The handle on a sausage stuffer's crank spins on this axle. Distances run outward from the face of the crank arm's eye.

- The eye is 18 mm thick and tapped M10 right through.
- An M10 nut, 8.4 mm thick, lies on the eye's face and locks the axle.
- The handle starts 0.3 mm beyond the nut and is 80 mm long. Its bore is 12.3 mm at the near end and widens outward. After 61.4 mm it steps out to a recess of 17.4 mm, open to the far end.
- The handle must spin freely and not come off.
- The axle is tightened through that recess.
- The user may push with 80 N anywhere along the handle.
- Wet, salty hands; 3,000 pieces a year.

Everything here is round except the drive for the key, so it is turned from bar. Stainless 303 cuts freely and stands the salt if it is rinsed after use.

The bearing part is 12 mm across and 62 mm long, between the nut and a 17 mm head. That leaves the handle 0.3 mm at each end. The head fills the handle's recess with 0.4 mm to spare and so steadies its outer end.

The M10 end is 26 mm long and passes through the nut and nearly all of the eye. A 3 mm relief of 7.8 mm diameter lets the shoulder seat squarely on the nut. It is also the weakest place. With 80 N at the handle's tip, 83 mm away, it bends at 6.6 Nm / 46.6 mm³ = 143 MPa, even if the nut gave no support, and that is below the steel's yield. A broached 6 mm hexagon socket in the head takes the key.

The part in OpenSCAD (millimetres):

```openscad
// Grip axle. z runs outward from the shoulder that seats on the nut, 8.4 mm out from the eye's face.

$fn = 96;
eps = 0.01;

// 60 degree centre hole in the threaded end
CENTRE_D = 2.5;
CENTRE_DEPTH = 2.2;

AXLE_D = 12;
AXLE_L = 62;
AXLE_HEAD_D = 17;
AXLE_HEAD_H = 8;
AXLE_THREAD = 26;
AXLE_KEY = 6;
AXLE_SOCKET = 4;
AXLE_NECK = 7.8;
AXLE_RELIEF = 3;

top = AXLE_L + AXLE_HEAD_H;
floor = top - AXLE_SOCKET - 1;

// Solid of revolution about z, from [diameter, z] corners.
module turned(points) {
    rotate_extrude()
        polygon([for (p = points) [p[0] / 2, p[1]]]);
}

module socket() {
    translate([0, 0, top - AXLE_SOCKET])
        cylinder(d = AXLE_KEY / cos(30), h = AXLE_SOCKET + eps, $fn = 6);
}

module axle() {
    difference() {
        turned([
            [0, CENTRE_DEPTH - AXLE_THREAD], [CENTRE_D, -AXLE_THREAD], [8, -AXLE_THREAD], [10, 1 - AXLE_THREAD],
            [10, -AXLE_RELIEF], [AXLE_NECK, -AXLE_RELIEF], [AXLE_NECK, 0],
            [AXLE_D, 0], [AXLE_D, AXLE_L], [AXLE_HEAD_D, AXLE_L], [AXLE_HEAD_D, top - 1], [AXLE_HEAD_D - 2, top], [0, top]
        ]);
        socket();
        // turned half a facet, so that its corners stay clear of the socket's flats
        rotate(180 / $fn)
            turned([[0, top + eps], [AXLE_KEY, top + eps], [AXLE_KEY, floor], [0, floor - 0.3 * AXLE_KEY]]);
    }
}

axle();
```
